Three small levers in a model helicopter's controls swing on five bolted pivots. Each needs a bearing surface that lets the bolt be fully tightened while the lever stays free.

- Lever hub: moulded nylon with 30% glass fibre (PA6-GF30), reamed to 6.00 mm, 12.0 mm long.
- Bolt: M3, through the bearing piece and a lug that one end rests on.
- The lever must not come off the free end.
- Play shows up directly as slop in the steering: no more than 0.06 mm on the diameter and 0.15 mm endwise.
- Worst load: 111 N across the axis, at the tail control lever with its servo stalled. It is made up of 80 N from the pushrod, 12.6 mm from the middle of the hub's length and beyond its free end, and 77 N at right angles to that, 4 mm from the middle toward the lug.
- Small swings, outdoors, with little or no lubrication.
- Quantity: 7,500 a year.

I turn it from C360 brass, which cuts fast and runs against nylon without oil. The glass in the hub does wear brass, and only 0.02 mm of play is in hand, so the play must be checked in service and the bush renewed before it passes 0.06 mm. The part comes off bar in one chucking.

The body is 5.96 mm in diameter, so the hub has 0.04 mm of play. It is 12.1 mm long, 0.1 mm more than the hub. The bolt therefore clamps the bush hard against the lug while the lever turns freely on it. A flange 8 mm across and 1.5 mm thick keeps the lever on and gives the M3 screw head a seat. The bore is 3.1 mm, a close fit on the bolt, because any shift there would add to the slop.

Mean pressure is low: 111 N over 5.96 × 12 mm is 1.6 MPa. But the pushrod pulls beyond the end of the hub and tilts it. Its 80 N × 12.6 mm is 1,008 N mm, which puts 6 × 1,008 / (5.96 × 12²) = 7 MPa on the ends of the hub, on top of the 1.1 MPa from the 80 N itself. The peak of about 8 MPa is still modest for this nylon in a short stall. The full hub length is used to limit tilting of the lever, and it keeps this end pressure down too: at half the length the pushrod would still pull 9.6 mm from the middle, and the tilting part would be about three times as high.

The part in FreeCAD (millimetres):

```python
"""Pivot bush."""

import FreeCAD as App
import Part
from FreeCAD import Vector

CLOSE_M3 = 3.1
PIVOT_HUB, PIVOT_PLAY = (6, 10, 12), 0.04  # reamed bore, outside, length
PIVOT_BUSH = (CLOSE_M3, PIVOT_HUB[0] - PIVOT_PLAY, PIVOT_HUB[2] + 0.1, 8, 1.5)  # bore, outside, length, flange, its thickness


def turned(profile):
    """Revolves (radius, height) corners about the Z axis."""
    points = [Vector(radius, 0, height) for radius, height in profile]
    face = Part.Face(Part.makePolygon([*points, points[0]]))
    return face.revolve(Vector(0, 0, 0), Vector(0, 0, 1), 360)


def bush_profile(bore, outside, length, flange, thickness):
    return [(bore / 2, 0), (outside / 2, 0), (outside / 2, length), (flange / 2, length), (flange / 2, length + thickness), (bore / 2, length + thickness)]


bush = turned(bush_profile(*PIVOT_BUSH))

result = bush
Part.show(result)
```
